A pusher fan blows through a generator's square radiator. Between them a part must keep the air from slipping back round the blade tips and spread it over the whole core. Datum: middle of the core's inlet face; distances run toward the fan.

- Core: 1,100 x 1,100 mm.
- Two uprights stand flat against the core's sides, at y = ±550 mm. Each has 7.5 mm holes 22 mm before the core, at heights of 0 and ±400 mm. Screws of 6.3 mm come from outside.
- Fan: the tips sweep 913 mm, and the blades run from 76 to 158 mm before the core. The fan's centre may be 5 mm off.
- A finger guard is screwed on from the fan side, through 7.5 mm holes at y = ±517, z = ±300 mm.
- Air: 7.3 m³/s, at up to 900 Pa.
- Warm, damp air; 400 a year.

I make a shallow square pan with a round opening: 1,100 x 1,100 mm, with all four edges folded 110 mm toward the core. Its rim meets the core's face, and its sides lie against the uprights.

The depth puts the opening's plane at 110 mm, within the blades' width, so the tips run inside the ring. Behind it the air has room to spread from 0.69 m² of opening to 1.21 m² of core.

The opening is 940 mm across. That leaves about 14 mm round the tips, and still 9 mm when the fan sits 5 mm off centre. A closer ring would leak less but could touch.

The pressure pushes on 0.52 m² of face with about 0.46 kN, which six side screws share at under 80 N each. A 2 mm DC01 sheet is enough, since the folds stiffen it. Laser and brake make it without tools. All ten screw holes are 5.1 mm pilots for thread-forming screws, and powder coat guards against the damp.

CAD program (FreeCAD, mm):

```python
"""Fan shroud.

The origin is the middle of the opening, 110 mm before the core's inlet face.
y runs toward the core, and the brief's y lies along x.
"""

import FreeCAD as App
import Part
from FreeCAD import Vector
from math import sqrt

X, Y, Z = Vector(1, 0, 0), Vector(0, 1, 0), Vector(0, 0, 1)
SIDES = (-1, 1)
SHEET = 2
FAN_R = 450
MATRIX_HALF = 550
MATRIX_D = 140
SHROUD_D = 110
GUARD_HALF = 500
UPRIGHT_T = 6
SHROUD_X = -MATRIX_D / 2 - SHROUD_D
UPRIGHT_SCREW_X = 92
UPRIGHT_SCREW_PITCH = 400
GUARD_SCREW_OUT = 17
GUARD_SCREW_Z = 300
PILOT = 5.1


def channel(u0, u1, depth, t):
    """A U section with its back on v = 0."""
    def line(a, b):
        return Part.LineSegment(Vector(*a), Vector(*b)).toShape()

    def bend(a, b, u, side, r):
        middle = Vector(u + side * r / sqrt(2), 2 * t - r / sqrt(2))
        return Part.Arc(Vector(*a), middle, Vector(*b)).toShape()

    # The bends are t in radius inside and 2 * t outside
    a, b = u0 + 2 * t, u1 - 2 * t
    return Part.Face(Part.Wire([
        line((u0, depth), (u0, 2 * t)),
        bend((u0, 2 * t), (a, 0), a, -1, 2 * t),
        line((a, 0), (b, 0)),
        bend((b, 0), (u1, 2 * t), b, 1, 2 * t),
        line((u1, 2 * t), (u1, depth)),
        line((u1, depth), (u1 - t, depth)),
        line((u1 - t, depth), (u1 - t, 2 * t)),
        bend((u1 - t, 2 * t), (b, t), b, 1, t),
        line((b, t), (a, t)),
        bend((a, t), (u0 + t, 2 * t), a, -1, t),
        line((u0 + t, 2 * t), (u0 + t, depth)),
        line((u0 + t, depth), (u0, depth)),
    ]))


def pan(half, depth, t=SHEET):
    """A square sheet in the plane y = 0 with its four edges folded toward +y."""
    section = channel(-half, half, depth, t)
    section.translate(Z * (2 * t - half))
    folds = section.extrude(Z * (2 * half - 4 * t))
    return folds.fuse(folds.rotated(Vector(), Y, 90)).removeSplitter()


shroud = pan(MATRIX_HALF, SHROUD_D)

holes = [Part.makeCylinder(FAN_R + 20, 3 * SHEET, Y * -SHEET, Y)]
for s in SIDES:
    # Pilots in the side flanges, for the screws that come through the uprights
    for n in (-1, 0, 1):
        start = Vector(s * (MATRIX_HALF + UPRIGHT_T), -UPRIGHT_SCREW_X - SHROUD_X, UPRIGHT_SCREW_PITCH * n)
        holes.append(Part.makeCylinder(PILOT / 2, UPRIGHT_T + 2 * SHEET, start, X * -s))
    # Guard screws
    for end in SIDES:
        start = Vector(s * (GUARD_HALF + GUARD_SCREW_OUT), -SHEET, end * GUARD_SCREW_Z)
        holes.append(Part.makeCylinder(PILOT / 2, 3 * SHEET, start, Y))

result = shroud.cut(holes)
Part.show(result)
```
